Design the housing behind the socket plate on the robot's base. Datums are the floor and the base's vertical centre line.

It bolts to a flat machined face, 184 mm wide, with four M6 threads, 76 mm either side of centre at heights 45 and 135. Cables enter the base there through an opening 120 x 90 mm, corner radius 15, centred at height 90.

A separate socket plate closes the front, its inner face 85.5 mm from the base's face. It is 320 mm wide at the bottom and 306 at the top. The plate's two lips, bent with a 2.5 mm inside radius, reach back over top and bottom with 171.7 mm between them, the upper one's underside at height 191.5. Three M5 screws come down through the upper lip, at centre and 130 mm either side, 12.5 mm behind the plate's inner face.

Inside go a circuit board on four standoffs (44 x 80 mm, centred 115 right, height 130), a battery clip on one M5 (124 right, height 44), and two M3 posts that brace the plate (140 either side, height 34). Hands reach in for service. We build 300 a year.

A back panel with four folded sides does the job in one piece of 2.5 mm DC01. At 300 a year, laser and press brake need no dedicated tool, and every opening in the back comes from the same cut.

The box is 171 mm high, which leaves the plate's lips 0.7 mm of play. It is 320 mm wide at the bottom and 306 at the top. The side walls stand 85.5 mm deep and meet the plate. Top and bottom stop 2.5 mm short, because the plate's inside bend radius needs that room.

The two long bends end 5 mm before the corners, so that neighbouring folds do not run into each other. Their walls then widen again to within 0.3 mm of the sides' outer faces and reach over the sides' ends. A slit about 2.5 mm wide stays open at each corner.

The top wall gets three 6.4 mm holes for clinch nuts, since 2.5 mm of sheet is too thin for a good M5 thread. The posts' holes are 4.5 mm, which lets their M3 screws shift by 0.75 mm to suit the plate. A 5.5 mm cap head hardly bears on so wide a hole: by 0.5 mm all round, and on one side not at all once the screw has shifted fully. So each of these screws gets a 7 mm washer under its head. The walls' free edges are broken by 0.3 mm for the hands that reach in, and the box is painted. The rim of the cable opening would come sharp from the laser, and cables and hands pass over it: it too is broken by 0.3 mm, on both faces of the sheet.

The part in CadQuery (millimetres):

```python
"""Connector box."""

import math
import cadquery as cq

CLEARANCE = {2.5: 2.9, 3: 3.4, 4: 4.5, 5: 5.5, 6: 6.6, 8: 9, 10: 11, 12: 13.5}
CLINCH_SHANK = (6.4, 0.9)
EDGE_BREAK = 0.3  # on the free edges of the folded walls, and on the cable opening's rim
SHEET, BEND_R = 2.5, 2.5
BEND = SHEET + BEND_R

BOX_BACK, BOX_FRONT, BOX_Z, BOX_HALF = -148, -236, (20.5, 191.5), (160, 153)
THROAT, THROAT_Z = (120, 90), 90
BOX_SCREWS = [(x, z) for x in (-76, 76) for z in (45, 135)]
PLATE_SCREW_X = (-130, 0, 130)
PLATE_SCREWS = [(x, BOX_FRONT + 15) for x in PLATE_SCREW_X]
BOARD_SCREWS = [(115 + x, 130 + z) for x in (-22, 22) for z in (-40, 40)]
STANDOFF_HOLE = 4.2
CLIP_SCREW = (124, 44)
POSTS = ((-140, 34), (140, 34))  # their M3 screws have room to shift, and a 7 mm washer under each head

BOX_PANEL = (
    (BEND - BOX_HALF[0], BOX_Z[0] + BEND),
    (BOX_HALF[0] - BEND, BOX_Z[0] + BEND),
    (BOX_HALF[1] - BEND, BOX_Z[1] - BEND),
    (BEND - BOX_HALF[1], BOX_Z[1] - BEND),
)
BOX_LEG = BOX_BACK - BOX_FRONT - SHEET - BEND
BOX_RELIEF = 5  # the long bends stop short of the corners
BOX_FLANGES = (  # from, to, leg, ears
    (BOX_PANEL[1], BOX_PANEL[2], BOX_LEG, 0),
    (BOX_PANEL[3], BOX_PANEL[0], BOX_LEG, 0),
    *(
        (
            *[(x - math.copysign(BOX_RELIEF, x), z) for x, z in BOX_PANEL[k:k + 2]],
            BOX_LEG - BEND_R,
            BOX_RELIEF + BEND - 0.3,
        )
        for k in (0, 2)
    ),
)


def fold(start, end, leg, ears):
    """A square flange on one edge of the panel, with its cut edges chamfered."""
    a, b = (cq.Vector(x, BOX_BACK, z) for x, z in (start, end))
    length = (b - a).Length
    up = cq.Vector(0, -1, 0)
    out = (b - a).cross(up).normalized()
    section = cq.Plane((a + b) * 0.5 + up * BEND, out, out.cross(up))

    # drawn with x outward, y up the flange and z along the bend
    s = math.sqrt(0.5)
    knee = (
        cq.Workplane("XY")
        .moveTo(0, -BEND)
        .threePointArc((BEND * s, -BEND * s), (BEND, 0))
        .lineTo(BEND_R, 0)
        .threePointArc((BEND_R * s, -BEND_R * s), (0, -BEND_R))
        .close()
        .extrude(length / 2, both=True)
    )
    flange = (
        cq.Workplane("XY")
        .box(SHEET, leg, length + 2 * ears, centered=(True, False, True))
        .edges("|Y or (|Z and >Y)")
        .chamfer(EDGE_BREAK)
        .translate((BEND - SHEET / 2, 0, 0))
    )
    return cq.Workplane(obj=knee.union(flange).val().moved(section.location))


throat = (
    cq.Workplane("XZ", origin=(0, BOX_BACK, THROAT_Z))
    .rect(*THROAT)
    .extrude(SHEET)
    .edges("|Y")
    .fillet(15)
)

box = (
    cq.Workplane("XZ", origin=(0, BOX_BACK, 0))
    .polyline(BOX_PANEL)
    .close()
    .pushPoints(BOX_SCREWS)
    .circle(CLEARANCE[6] / 2)
    .pushPoints(BOARD_SCREWS)
    .circle(STANDOFF_HOLE / 2)
    .pushPoints([CLIP_SCREW])
    .circle(CLEARANCE[5] / 2)
    .pushPoints(POSTS)
    .circle(CLEARANCE[4] / 2)
    .extrude(SHEET)
    .cut(throat)
)

# the cable opening's rim, on both faces of the panel
rim = cq.selectors.BoxSelector(
    (-THROAT[0] / 2 - 1, BOX_BACK - SHEET - 1, THROAT_Z - THROAT[1] / 2 - 1),
    (THROAT[0] / 2 + 1, BOX_BACK + 1, THROAT_Z + THROAT[1] / 2 + 1),
)
box = box.faces("|Y").edges(rim).chamfer(EDGE_BREAK)

for flange in BOX_FLANGES:
    box = box.union(fold(*flange))

clinch_holes = (
    cq.Workplane("XY", origin=(0, 0, BOX_Z[1]))
    .pushPoints(PLATE_SCREWS)
    .circle(CLINCH_SHANK[0] / 2)
    .extrude(-2 * SHEET)
)

result = box.cut(clinch_holes)
```
